This part holds a 2.5-inch drive in a server bay and earths it. Coordinates: x back from the front wall's rear face, y left of the drive's middle, z from mid height.

- Drive: 69.85 wide; M3 side holes at z −4.4, x 13.5 and 90.1, repeated 10 farther back.
- Bay: walls at y −38.4 and 40; pitch 17.5.
- Handle: 6 high hub, pivot (−12, −31.6), 230 N there; its lug stops at 45°, 8.3–10 behind the pivot. Its 3 high hook catches at (−18.7, 31.2). Its spring, 0.7 wire coiled at radius 2.9 round the pivot, rests one leg on the frame, heading 45° back and left.
- Pivot screw, from above: 4 head, 2.8 shank to 11.1 deep, then M2 to 15.2.
- Earth contacts: x −7.9, z 2.6, y −19, −6.8, 5.4, 17.6; from below at x −10.4, z −8.5.
- Light bars, 2 diameter: y 36.5, z 0.7 and 6, falling to ±2.65 in front; 1.8 pegs, staked through the left rail at x 15, 40.5, 66 and 91.5, z 3.35.
- Filler clips: x 35.5 and 79.5, z −3.5; its lip lies under the left rail at x 52–63, out to y 36.1, z −7.5 to −6.6.
- Side spring: x 12–37, z 3.7.
- Label: 24.5 × 7 at x 60.

Air: 0.5 l/s, openings under 7 mm. 100,000 yearly.

Pivot ears, hook eye, light channel and earth pips all belong to one stiff piece, so I die-cast it in zinc and plate it with nickel for the contacts. Side features lie along slides, with 1 to 2 degrees of draft on pockets and slots.

The rails stand 70.3 mm apart at the screw holes. Countersinks put the heads below the outer faces, so the rails slide.

The front wall is cored to 1.4 mm and has 18 ports, 4.8 mm square and 6.0 mm on the diagonal. An apron below it takes the neighbour's contacts.

The ears leave 6.2 mm for the 6 mm hub, and a wedge between them stops the lug. The lower ear is tapped M2. The hook's eye is 5 mm high, which gives a 3 mm hook 1 mm of error either way.

The light bars run above the left screw pads. Behind them the rail is cored 1.2 mm deep to save mass, which also gives the bars' fixings room below the face.

The part in FreeCAD (millimetres):

```python
"""Frame."""

import FreeCAD as App
import Part
from FreeCAD import Vector
from math import cos, radians, sin, tan

DRAFT, DIE_DRAFT, POCKET_DRAFT = 0.6, 1, 2
SEAT, HOLE_PITCH, HOLE_X, SEAT_STEP, HOLE_Z = 70.3, 76.6, 13.5, 10, -4.4
HOLES = [(HOLE_X + step + pitch, HOLE_Z) for step in (0, SEAT_STEP) for pitch in (0, HOLE_PITCH)]
HOLE_D, SINK_D, SINK_DEEP, PAD_R = 3.4, 5.6, 0.4, 3.3
FRAME_H, RAIL_END, CROSS, EDGE, LEAD_IN = 15.4, 111, 4, 0.4, (3, 0.8)
RIGHT, LEFT, BAND_Y, WALL_Y, LEDGE_Z, BAND_X = -38.2, 40, 35.5, 37.7, -1, (9.5, 104.5)
PIVOT, EAR_R, EAR_GAP, GAP_X = (-12, -31.6), 4, 6.2, -2.4
POCKET_X, POCKET_Z, POCKET_H, POCKET_DEEP, POCKET_WINDOWS = (10.5, 43), 3.7, 5.4, 1, [(17.5, 31), (37.5, 42.7)]
LUG_X, LUG, LUG_HEAD = 34, (2.2, 1.2), (3.4, 2.4, 0.45)
LABEL_AT = (60, 2.5)
LABEL = (24.5, 7)
LABEL_DEEP = 1
RELIEFS = [((75, 90), (0.5, 6.4), 0.6), ((92.5, RAIL_END + 2), (-3, 5.4), 1.2)]
FORK, DIVIDER, DIMPLE_AT, DIMPLE_R = (1.2, (-2.8, 5.2)), (1.2, 1.6), (-3.2, 36.8), 1.6
GUIDE_X, GUIDE_H, NICK_X, NICK = (30, 75), 0.2, (50, 58), 0.7
CLIP_X, CLIP_Z, CLIP_WINGS, CLIP_NOSE, CLIP_PLAY = (35.5, 79.5), -3.5, (10.6, 1.3), (6.4, 2.7), 0.2
PORT, PORT_Z, WALL_RECESS, PASSAGE = 4.8, 3, ((-24.8, 29.6), 11.4, 2.6), (4.8, 2.4)
APRON_X, APRON_LAND, APRON_T, PIP, PIP_Z = -13, 4.5, 1.2, (1.2, 2.4), 2.6
KEEPER_Y, KEEPER_T, KEEPER, CATCH_X, EYE = 31.2, 1.3, [(-20.1, 3.4), (-13, 5.9), (-CROSS, 6.1)], -18.7, (5, 5, 0.2)
STOP_X, LUG_ROOM = (8.3, 10.5), 4.8  # from the pivot: the open stop's nose and root, and the room in which the hub's lug swings
CORING = 1.2
CORINGS = [((-2, RAIL_END - 3), (0.4, 6.4), CORING), ((-2, 9), (-6.4, -0.8), CORING), ((28, 86), (-5.8, -2.2), 3.1)]
FACE_H = 17
OPEN = 45
HUB = [(-5.5, 6), (6.8, 6), (6.8, -3.3), (8.8, -5.3), (2.6, -10.4), (1.2, -9.7), (1.7, -4.5), (-5.5, -4.5)]
BORE = 2.9
AIR_Y = -0.7
WIRE = 0.7
COIL_R = 2.9
FRAME_LEG = (45, 9.5)
FOIL = 0.15
FINGERS = 8
FINGER_PITCH = 6.1
FINGER_W = 3.3
FINGER_Y = [AIR_Y + (k - (FINGERS - 1) / 2) * FINGER_PITCH for k in range(FINGERS)]
SPINE_W = FINGER_Y[-1] - FINGER_Y[0] + FINGER_W
TONGUE_X = -8
TONGUE_Y = [y + FINGER_PITCH / 2 for y in FINGER_Y[::2]]
LEAF_T = 0.12
PIPE_D = 2
PIPE_Z = (0.7, 6)
PIPE_DROP = 3.35
TIE_X = 15
TIE_PITCH = 25.5
TIES = [TIE_X + TIE_PITCH * k for k in range(4)]
PIPE_Y, PEG_Z, LIGHT_Z = WALL_Y - PIPE_D / 2 - 0.2, sum(PIPE_Z) / 2, [z - PIPE_DROP for z in PIPE_Z]
PEG_D = 1.8
PEG_PLAY = 0.25
PLATE_Z = -7.5
PLATE_Y = 34.9
SNAP_Z = (-3.5, -1.9)
LIP_X = (52, 63)
LIP = (1.2, 0.9)
PIN_HEAD = 4
PIN_D = 2.8
PIN_THREAD = 2
PIN_JOURNAL = 11.1
DRILL_CONE = 0.3
TOL = 1e-4


def at_x(x):
    return App.Placement(Vector(x, 0, 0), App.Rotation(Vector(1, 1, 1), 120))


def at_y(y):
    return App.Placement(Vector(0, y, 0), App.Rotation(Vector(1, 0, 0), 90))


def at_z(z):
    return App.Placement(Vector(0, 0, z), App.Rotation())


def about(middle, size):
    return middle - size / 2, middle + size / 2


def block(x, y, z):
    """The box x[0]..x[1], y[0]..y[1], z[0]..z[1]."""
    return Part.makeBox(x[1] - x[0], y[1] - y[0], z[1] - z[0], Vector(x[0], y[0], z[0]))


def polygon(points):
    """The face within the points."""
    return Part.Face(Part.makePolygon(points + points[:1]))


def panel(u, v, radius=0, z=0):
    """The rectangle u[0]..u[1], v[0]..v[1] as a wire at height z."""
    if not radius:
        corners = [Vector(u[0], v[0], z), Vector(u[1], v[0], z), Vector(u[1], v[1], z), Vector(u[0], v[1], z)]
        return Part.makePolygon(corners + corners[:1])
    centres = [(u[0] + radius, v[0] + radius, 180), (u[1] - radius, v[0] + radius, 270),
               (u[1] - radius, v[1] - radius, 0), (u[0] + radius, v[1] - radius, 90)]
    arcs = [Part.makeCircle(radius, Vector(x, y, z), Vector(0, 0, 1), turn, turn + 90) for x, y, turn in centres]
    edges = []
    for arc, following in zip(arcs, arcs[1:] + arcs[:1]):
        edges += [arc, Part.makeLine(arc.Vertexes[-1].Point, following.Vertexes[0].Point)]
    return Part.Wire(edges)


def drafted(plane, u, v, depth, angle=DRAFT, radius=0):
    """The panel, laid on the plane and extruded so that it narrows by the angle on its way."""
    inset = abs(depth) * tan(radians(angle))
    end = panel((u[0] + inset, u[1] - inset), (v[0] + inset, v[1] - inset), radius - inset if radius else 0, depth)
    solid = Part.makeLoft([panel(u, v, radius), end], True, True)
    solid.Placement = plane
    return solid


def pocket(y, x, z, deep):
    """A drafted pocket in the outer face of the rail at y."""
    return drafted(at_y(y), x, z, deep if y > 0 else -deep, POCKET_DRAFT, 0.6)


def frame_room():
    """The drive's room, and the light pipe's channel along the left rail."""
    floor, far, slope, low = -FRAME_H / 2, RAIL_END + 20, tan(radians(DIE_DRAFT)), HOLE_Z + FRAME_H / 2
    room = drafted(at_z(floor), (0, far), (0, BAND_Y), FRAME_H, -DIE_DRAFT)
    room = room.fuse(drafted(at_z(floor), (0, BAND_X[0]), (0, WALL_Y - (PEG_Z + FRAME_H / 2) * slope), FRAME_H, -DIE_DRAFT))
    channel = drafted(at_z(LEDGE_Z), (1, far), (0, WALL_Y - (PEG_Z - LEDGE_Z) * slope), FRAME_H / 2 - LEDGE_Z, -DIE_DRAFT)
    room = room.fuse(channel.makeFillet(0.3, [e for e in channel.Edges if abs(e.CenterOfMass.z - LEDGE_Z) < TOL]))
    room = room.fuse(block(NICK_X, (0, BAND_Y + NICK), (LEDGE_Z - NICK, LEDGE_Z + NICK)))
    # Pads round the screw holes of the left rail, faced by the drive's room
    sides = Part.makePolygon([Vector(-PAD_R, LEFT, 0), Vector(-PAD_R - 0.1, LEFT, -low),
                              Vector(PAD_R + 0.1, LEFT, -low), Vector(PAD_R, LEFT, 0)])
    top = Part.Arc(Vector(PAD_R, LEFT, 0), Vector(0, LEFT, PAD_R), Vector(-PAD_R, LEFT, 0)).toShape()
    pad = Part.Face(Part.Wire(sides.Edges + [top])).extrude(Vector(0, SEAT / 2 - 1 - LEFT, 0))
    for x, z in HOLES:
        room = room.cut(pad.translated(Vector(x, 0, z)))
    room = room.fuse(drafted(at_z(floor), (0, far), about(0, SEAT - 2 * low * slope), FRAME_H, -DIE_DRAFT))
    return room.removeSplitter()


def keeper():
    # The tongue whose eye takes the latch's hook; its taper centres the closing lever
    tip = KEEPER[0][0]
    tongue = drafted(at_x(tip), (KEEPER_Y, KEEPER_Y + KEEPER_T), about(0, FRAME_H), -tip - CROSS, -DRAFT)
    tongue = tongue.makeChamfer(0.5, [e for e in tongue.Edges if abs(e.CenterOfMass.x - tip) < TOL
                                      and abs(e.CenterOfMass.y - KEEPER_Y) < TOL])
    side = polygon([Vector(x, 0, -z) for x, z in KEEPER] + [Vector(x, 0, z) for x, z in KEEPER[::-1]])
    eye = drafted(at_y(0), (CATCH_X, CATCH_X + EYE[0]), about(0, EYE[1]), -LEFT, 0, EYE[2])
    return tongue.common(side.extrude(Vector(0, LEFT, 0))).cut(eye)


def ear_gap():
    # The gap between the ears; a wedge in it stops the open lever by the lug of its hub, and seats the lever spring's leg
    (px, py), leg = PIVOT, radians(FRAME_LEG[0])
    stop = HUB[3][0] * sin(radians(OPEN)) + HUB[3][1] * cos(radians(OPEN))
    (nose, root), floor, far = STOP_X, GAP_X - px, 2 * EAR_R
    seat = [(x, x * tan(leg) - (COIL_R + WIRE / 2) / cos(leg)) for x in (nose, floor)]
    gap = drafted(at_x(px + root), (RIGHT - 1, py + EAR_R + 1.5), about(0, EAR_GAP), -EAR_R - 1 - root, -DRAFT)
    outline = [(-far, -far), (floor, -far), (floor, -LUG_ROOM), (root, 0.4 - LUG_ROOM), (root, stop - 0.04), (nose, stop), *seat,
               (floor, far), (-far, far)]
    plan = polygon([Vector(px + x, py + y, -EAR_GAP) for x, y in outline]).extrude(Vector(0, 0, 2 * EAR_GAP))
    return gap.common(plan)


def lip_room():
    # Rebate under the left rail for the dummy plate's lip
    return drafted(at_z(-FRAME_H / 2), (LIP_X[0] - 0.5, LIP_X[1] + 0.5), (PLATE_Y, PLATE_Y + LIP[0] + 0.3),
                   FRAME_H / 2 + PLATE_Z + LIP[1] + 0.1, POCKET_DRAFT)


def frame_casting():
    (px, py), sink = PIVOT, -RIGHT - SINK_DEEP
    profile = [(0, SEAT / 2 - 1), (HOLE_D / 2, SEAT / 2 - 1), (HOLE_D / 2, sink - (SINK_D - HOLE_D) / 2), (SINK_D / 2, sink),
               (SINK_D / 2 + 0.05, LEFT), (0, LEFT)]
    left_hole = polygon([Vector(r, y, 0) for r, y in profile]).revolve(Vector(0, 0, 0), Vector(0, 1, 0), 360)
    screw_hole = Part.makeCompound([left_hole, left_hole.mirror(Vector(0, 0, 0), Vector(0, 1, 0))])
    outline = [
        (px, py - EAR_R),
        (-CROSS, py - EAR_R - 0.2),
        (-CROSS, RIGHT),
        (RAIL_END - LEAD_IN[0], RIGHT),
        (RAIL_END, RIGHT + LEAD_IN[1]),
        (RAIL_END, LEFT),
        (-CROSS, LEFT),
        (-CROSS, py + EAR_R + 0.2),
        (px, py + EAR_R),
    ]
    floor = -FRAME_H / 2
    sides = Part.makePolygon([Vector(x, y, floor) for x, y in outline])
    ear = Part.Arc(Vector(px, py + EAR_R, floor), Vector(px - EAR_R, py, floor), Vector(px, py - EAR_R, floor)).toShape()
    frame = Part.Face(Part.Wire(sides.Edges + [ear])).extrude(Vector(0, 0, FRAME_H))
    # The ears' roots
    roots = [e for e in frame.Edges if abs(e.CenterOfMass.x + CROSS) < 0.1
             and abs(e.CenterOfMass.y - py) < EAR_R + 0.3 and abs(e.CenterOfMass.z) < 1]
    frame = frame.makeFillet(1, roots)
    frame = frame.makeFillet(EDGE, [e for e in frame.Edges if abs(abs(e.CenterOfMass.z) - FRAME_H / 2) < TOL])
    frame = frame.cut(frame_room()).cut(ear_gap())
    # The cross wall is the EMI shield: cored from the front, with air ports and passages for the light pipes under 5 across
    web = WALL_RECESS[2] - CROSS
    frame = frame.cut(drafted(at_x(-CROSS), WALL_RECESS[0], about(0, WALL_RECESS[1]), WALL_RECESS[2], POCKET_DRAFT, 1))
    port = drafted(at_x(web), about(0, PORT), about(0, PORT), CROSS, POCKET_DRAFT, 1)
    for y in (*FINGER_Y, FINGER_Y[-1] + FINGER_PITCH):
        for z in (-PORT_Z, PORT_Z):
            frame = frame.cut(port.translated(Vector(0, y, z)))
    for z in LIGHT_Z:
        frame = frame.cut(drafted(at_x(-CROSS), (WALL_Y - PASSAGE[0], WALL_Y), about(z, PASSAGE[1]), CROSS + 1, DIE_DRAFT, 0.8))
    # Pips that press the finger spring's tongues, and an apron under the lever for the fingers of the next caddy
    tip = TONGUE_X + FOIL / 2
    pip = drafted(at_x(web), about(0, PIP[0]), about(PIP_Z, PIP[1]), tip - web, DIE_DRAFT)
    pip = pip.makeFillet(0.8, [e for e in pip.Edges if abs(e.CenterOfMass.x - tip) < TOL and abs(e.CenterOfMass.y) < TOL])
    for y in TONGUE_Y:
        frame = frame.fuse(pip.translated(Vector(0, y, 0)))
    low = -FACE_H / 2
    section = [(APRON_X, low + APRON_T), (APRON_X, low + 0.5), (APRON_X + 1, low), (APRON_X + APRON_LAND, low), (-EDGE, -FRAME_H / 2),
               (-EDGE, low + APRON_T + 0.2)]
    apron = polygon([Vector(x, AIR_Y + SPINE_W / 2, z) for x, z in section]).extrude(Vector(0, -SPINE_W, 0))
    frame = frame.fuse(apron).fuse(keeper()).removeSplitter()
    # Right rail: the side spring's pocket with its windows and lug, the label's recess, reliefs, forked tip and guide land
    for tool in [pocket(RIGHT, POCKET_X, about(POCKET_Z, POCKET_H), POCKET_DEEP),
                 *[pocket(RIGHT, x, about(POCKET_Z, POCKET_H - 0.4), 4) for x in POCKET_WINDOWS],
                 pocket(RIGHT, about(LABEL_AT[0], LABEL[0] + 2), about(LABEL_AT[1], LABEL[1] + 1.2), LABEL_DEEP),
                 *[pocket(RIGHT, *relief) for relief in RELIEFS],
                 pocket(RIGHT, (RAIL_END - FORK[0], RAIL_END + 2), FORK[1], 4)]:
        frame = frame.cut(tool)
    frame = frame.fuse(block(about(LUG_X, LUG[0]), (RIGHT + POCKET_DEEP - LEAF_T, RIGHT + POCKET_DEEP), about(POCKET_Z, LUG[1])))
    frame = frame.fuse(block(GUIDE_X, (RIGHT + EDGE, -SEAT / 2 - EDGE), (FRAME_H / 2, FRAME_H / 2 + GUIDE_H)))
    # Left rail: a dimple at its front corner, a notch at the end of each light pipe, a finger between them, and the end of the lower band
    frame = frame.cut(Part.makeCylinder(DIMPLE_R, 1.5 * EDGE, Vector(*DIMPLE_AT, FRAME_H / 2 - 0.75 * EDGE)))
    frame = frame.cut(pocket(LEFT, (RAIL_END - FORK[0], RAIL_END + 2), (0.6, 6.4), 3))
    frame = frame.cut(pocket(LEFT, (BAND_X[1], RAIL_END + 2), (-FRAME_H, LEDGE_Z + 0.5), 5))
    finger = block((RAIL_END - FORK[0] - 0.5, RAIL_END + DIVIDER[0]), (WALL_Y + 0.2, LEFT), about(PEG_Z, DIVIDER[1]))
    finger = finger.fuse(block((RAIL_END, RAIL_END + DIVIDER[0]), (PIPE_Y - PIPE_D / 2, LEFT), about(PEG_Z, DIVIDER[1])))
    frame = frame.fuse(finger.removeSplitter()).removeSplitter()
    # Its coring, and holes for the light pipe's pegs
    for coring in CORINGS:
        frame = frame.cut(pocket(LEFT, *coring))
    for x in TIES:
        frame = frame.cut(Part.makeCylinder((PEG_D + PEG_PLAY) / 2, LEFT - WALL_Y + 0.5, Vector(x, LEFT, PEG_Z), Vector(0, -1, 0)))
    frame = frame.cut(lip_room())
    # Both rails: slots for the dummy plate, countersunk screw holes
    for x in CLIP_X:
        for width, height in CLIP_WINGS, CLIP_NOSE:
            frame = frame.cut(drafted(at_y(0.2 - SEAT / 2), about(x, width + 2 * CLIP_PLAY), about(CLIP_Z, height + 2 * CLIP_PLAY),
                                      6, -DIE_DRAFT, 0.3))
        frame = frame.cut(drafted(at_y(SEAT / 2 - 0.2), about(x, CLIP_NOSE[0] + 2 * CLIP_PLAY), SNAP_Z, -6, -DIE_DRAFT, 0.2))
    for x, z in HOLES:
        frame = frame.cut(screw_hole.translated(Vector(x, 0, z)))
    return frame


# The pin's hole, from the top of the upper ear: countersink, bore, drill cone and thread
sink_r = PIN_HEAD / 2 + 0.3
pin_profile = [(0, 0), (sink_r, 0), (BORE / 2, BORE / 2 - sink_r),
               (BORE / 2, -PIN_JOURNAL + DRILL_CONE * (BORE - PIN_D)),
               (PIN_THREAD / 2, -PIN_JOURNAL + DRILL_CONE * (PIN_THREAD - PIN_D)),
               (PIN_THREAD / 2, -FRAME_H), (0, -FRAME_H)]
pin_hole = polygon([Vector(r, 0, z) for r, z in pin_profile]).revolve(Vector(0, 0, 0), Vector(0, 0, 1), 360)
pin_hole = pin_hole.translated(Vector(*PIVOT, FRAME_H / 2))

# The lug's staked head
head_y = RIGHT + POCKET_DEEP - LEAF_T
head = block(about(LUG_X, LUG_HEAD[0]), (head_y - LUG_HEAD[2], head_y), about(POCKET_Z, LUG_HEAD[1]))

result = frame_casting().cut(pin_hole).fuse(head).removeSplitter()
Part.show(result)
```
